- Holds an operator's screen box above a machine's deck.
- Datum: the deck. A socket bored to 32.2 mm stands on it, 62 mm high. A second one of the same size is fixed in the screen box, from 238 to 300 mm above the deck.
- Each socket has a cross hole for a 6 mm spring pin, 25 mm above its lower end, and a clamping screw 40 mm above that end.
- Worst load: someone hits the emergency stop with 150 N, from the front, 303 mm above the deck and 164 mm to one side of the pole.
- The box must not turn or drop.
- Indoors, in plain view; 10 a year.

A blow on the stop button both bends and twists the pole. Above the lower socket, bending is 150 N × 241 mm = 36 N·m. The twist is 150 × 164 = 24.6 N·m.

I take aluminium tube, 32 mm outside with a 3 mm wall. Its section modulus is about 1,800 mm³, so bending gives 20 MPa. It slides into the sockets with 0.2 mm of play, which their screws take up.

A clamping screw alone could slip under the twist, so a pin goes through the pole at each socket. The twist puts 24.6 N·m / 32 mm = 770 N on each side of a pin, or 43 MPa on the edge of its hole. 6063-T6 stands that easily.

The tube is sawn to 300 mm, flush with the top of the upper socket. Both 6 mm holes, at 25 and 263 mm, are drilled in one jig so that they line up. It is anodised.

CAD program (build123d, mm):

```python
"""Pole."""

from functools import cache
from build123d import *

DECK_Z = 800
SHEET = 2
SCREEN_BOX, SCREEN_AT = (300, 210, 105), (-21, 630, 1141)
POLE_D = 32
POLE_WALL = 3
POLE_L = 300
POLE_PIN, POLE_PIN_Z = (6, 45), 25  # against turning
WAYS = {"+X": (0, 90, 0), "-X": (0, -90, 0), "+Y": (-90, 0, 0), "-Y": (90, 0, 0), "+Z": (0, 0, 0), "-Z": (180, 0, 0)}
UP, DOWN = (Align.CENTER, Align.CENTER, Align.MIN), (Align.CENTER, Align.CENTER, Align.MAX)


def on(way, level, points):
    """Places on a face that looks this way; points give the other two coordinates, in the order x, y, z."""
    k = "XYZ".index(way[1])
    return [Location((*p[:k], level, *p[k:]), WAYS[way]) for p in points]


def grid(us, vs):
    return [(u, v) for u in us for v in vs]


BOX_BOTTOM = SCREEN_AT[2] - SCREEN_BOX[1] / 2 + SHEET
POLE_PIN_ZS = (POLE_PIN_Z, BOX_BOTTOM + POLE_PIN_Z - DECK_Z)


def drill(d, places, depth):
    with Locations(*places):
        Cylinder(d / 2, depth, align=DOWN, mode=Mode.SUBTRACT)


@cache
def make_pole():
    with BuildPart() as pole:
        Cylinder(POLE_D / 2, POLE_L, align=UP)
        drill(POLE_D - 2 * POLE_WALL, [Pos(0, 0, POLE_L)], POLE_L)
        drill(POLE_PIN[0], on("-Y", -POLE_D / 2, grid([0], POLE_PIN_ZS)), POLE_D)
    return pole.part


result = make_pole()
```
